Mud and contaminated dust collect in the hollow of our vehicle's wheels, round the bolts. Please design a cover that closes it and comes off with a hex key.

Heights are from the outer face of the wheel disc. The hollow is 132 mm across. Four M8 cap heads, 13 mm across and 8 high, sit on a 58 mm circle. The tyre valve's neck, 6 mm thick, comes in from the rim at height 5; at 50 mm radius it turns outward into an 8 mm stub that ends at height 14.5. Three M3 nuts are welded behind the disc at 45.5 mm radius, one of them opposite the valve. A thin red triangular frame lies on the cover under the same screws. The tyre's side is at height 47, and nothing may stand beyond it. The cover turns at up to 120 rpm, carries no load, and is hosed down. Quantity: 120 a year.

At 120 a year a mould doesn't pay, so the cover is printed in nylon powder and dyed. PA12 also stands knocks and washing.

It is a shallow cap, 128 mm across, which leaves 2 mm all round in the hollow. The valve stub sets the height: it ends at 14.5, the inside is 15.5 deep, and a 2.5 mm wall makes 18. The bolt heads then have 7.5 mm to spare.

Three 9 mm posts run from the roof down to the disc at the nuts' radius. The screws clamp these solid columns, so tightening them doesn't dish the roof. The posts start at 41 mm radius, and the bolt heads end at 35.5.

The valve's neck has to cross the cover's wall, so there is a notch 11 wide and 10.5 high, with 2.5 mm free round the neck. The outer edge is bevelled and rounded.

The model, in build123d:

```python
"""Wheel cover."""

import math
from build123d import *

WHEEL_Y = 282
RIM_T = 3
COVER_D, COVER_H, COVER_WALL, COVER_SCREW_R = 128, 18, 2.5, 45.5
VALVE_Z = 20
VALVE_D = 8
HUB_FACE = 294
CLEAR = {3: 3.4, 4: 4.5, 5: 5.5, 6: 6.6, 8: 9}
UP = (Align.CENTER, Align.CENTER, Align.MIN)


def sin(angle):
    return math.sin(math.radians(angle))


def cos(angle):
    return math.cos(math.radians(angle))


def ring_of(radius, count, start=0):
    return [(radius * cos(start + 360 * k / count), radius * sin(start + 360 * k / count)) for k in range(count)]


def outline(points):
    """A sketch through points; a third number rounds that corner."""
    area = sum(a[0] * b[1] - b[0] * a[1] for a, b in zip(points, [*points[1:], points[0]]))
    with BuildSketch(mode=Mode.PRIVATE) as flat:
        Polygon(*[p[:2] for p in points[:: 1 if area > 0 else -1]], align=None)
        for x, y, radius in [p for p in points if len(p) == 3]:
            fillet(flat.vertices().sort_by_distance((x, y, 0))[0], radius)
    return flat.sketch.faces()[0]


def slab(plane, points, thick, mode=Mode.ADD):
    """Extrudes an outline from a plane."""
    extrude(plane * outline(points), amount=abs(thick), dir=plane.z_dir * math.copysign(1, thick), mode=mode)


def turned(points, mode=Mode.ADD):
    """Revolves an outline of (radius, z) about Z."""
    revolve(Plane.XZ * outline(points), Axis.Z, mode=mode)


def drill(plane, spots, d, depth, point=False):
    """Holes into the face that the plane lies on."""
    tip = d / 2 / math.tan(math.radians(59)) if point else 0
    tool = Solid.revolve(Plane.XZ * outline([(0, 0), (d / 2, 0), (d / 2, -depth), (0, -depth - tip)]), 360, Axis.Z)
    add([plane.location * Pos(*spot) * tool for spot in spots], mode=Mode.SUBTRACT)


def window(plane, middle, length, height, radius, depth):
    x, y = middle
    slab(plane, [(x + a * length / 2, y + b * height / 2, radius) for a, b in ((-1, -1), (1, -1), (1, 1), (-1, 1))], -depth, Mode.SUBTRACT)


def top(z):
    return Plane.XY.offset(z)


def side(y):
    """The face at y that looks to -y: sketch x is x, sketch y is z."""
    return Plane.XZ.offset(-y)


r, screws = COVER_D / 2, ring_of(COVER_SCREW_R, 3, 270)
with BuildPart() as cover:
    turned([(0, COVER_H), (r - 8, COVER_H, 3), (r, COVER_H - 6, 3), (r, 0), (r - COVER_WALL, 0), (r - COVER_WALL, COVER_H - 7.5), (r - 9, COVER_H - COVER_WALL), (0, COVER_H - COVER_WALL)])
    with Locations(*screws):
        Cylinder(4.5, COVER_H - 1, align=UP)
    drill(top(COVER_H), screws, CLEAR[3], COVER_H)
    window(side(r + 1), (0, 0), VALVE_D + 3, 2 * (VALVE_Z + WHEEL_Y - HUB_FACE - RIM_T) + VALVE_D + 3, 3, -8)  # notch for the valve

result = cover.part
```
